The pawl pushes a ratchet rack down one to five teeth at each press of a hand-held dispenser, then lands on a fixed stop. Distances are in mm from its hinge pin, at the end of a press.
- Hinge: 2.5 pin, floating.
- Rack: plastic teeth at 1 pitch, 0.7 deep, roots 3.7 to the right of the pin. Loaded faces are undercut 10°, backs slope 41°, and the root has a 0.15 flat. The face being pushed is 37.3 below the pin.
- Stop: same height and undercut, from 4 left to 2 right of the pin.
- Guide ribs: 5.4 apart.
- A leaf spring presses on the left side. On the return the pawl must click back over the teeth.
- Load: up to 130 N, on the tooth or on the stop.
- Lightly greased, indoors. 3,000 a year.

The load reaches the tooth well to one side of the shank. Just above the nose, 130 N acts 2.9 mm off the centre of a section 1.8 mm wide and 5 mm thick. Bending and compression together come to about 160 MPa, more than glass-filled PBT would stand. Hardened 420 stainless carries it easily and keeps its edge.

At 3,000 a year a blanking die for 5 mm plate does not pay. The outline is laser-cut, the 2.6 mm pivot drilled, and the piece hardened and tumbled. Both faces of the nose are ground last, because they set the fit in the teeth.

The sole is undercut 10° like the rack and the stop, so load pulls the pawl in. The nose has a 0.12 mm land for the 0.15 mm root flat. Its back slopes 35°, less than the tooth's 41°, so it stays clear while the sole bears.

The model, in CadQuery:

```python
"""Pawl."""

from math import cos, radians, sin, tan
import cadquery as cq

PIN_HOLE = 2.6
RATCHET_ROOT = 5.1
UNDERCUT = 10  # degrees, on the teeth, the pawl's sole and its stop: the load draws the pawl in
RAKE = tan(radians(UNDERCUT))
STOP_Z = 57
LEVER_X = -7
LEVER_Z = 97.5
SWING = 42
CRANK = 9
PAWL_T = 5
ENGAGED_X = RATCHET_ROOT - 0.05
NOSE_L, NOSE_LAND, NOSE_ANGLE = 2.5, 0.12, 35
PAWL_X, PAWL_Z = LEVER_X + CRANK * cos(radians(SWING / 2)), LEVER_Z + CRANK * sin(radians(SWING / 2))
NOSE_X, NOSE_Z = ENGAGED_X - PAWL_X, STOP_Z - (2 * LEVER_Z - PAWL_Z)

edge = NOSE_Z + NOSE_LAND
heel = (NOSE_X - NOSE_L, edge + NOSE_L * tan(radians(NOSE_ANGLE)))

arm = (
    cq.Workplane("XY")
    .polyline([(-1.5, 0), (-0.6, NOSE_Z + RAKE * (NOSE_X + 0.6)), (NOSE_X, NOSE_Z), (NOSE_X, edge),
               heel, (1.5, 0)])
    .close()
    .extrude(PAWL_T)
    .edges(cq.selectors.NearestToPointSelector((*heel, PAWL_T / 2)))
    .fillet(1)
)
boss = cq.Workplane("XY").circle(2.4).extrude(PAWL_T)
pin_hole = cq.Workplane("XY").circle(PIN_HOLE / 2).extrude(PAWL_T)

result = arm.union(boss).cut(pin_hole)
```
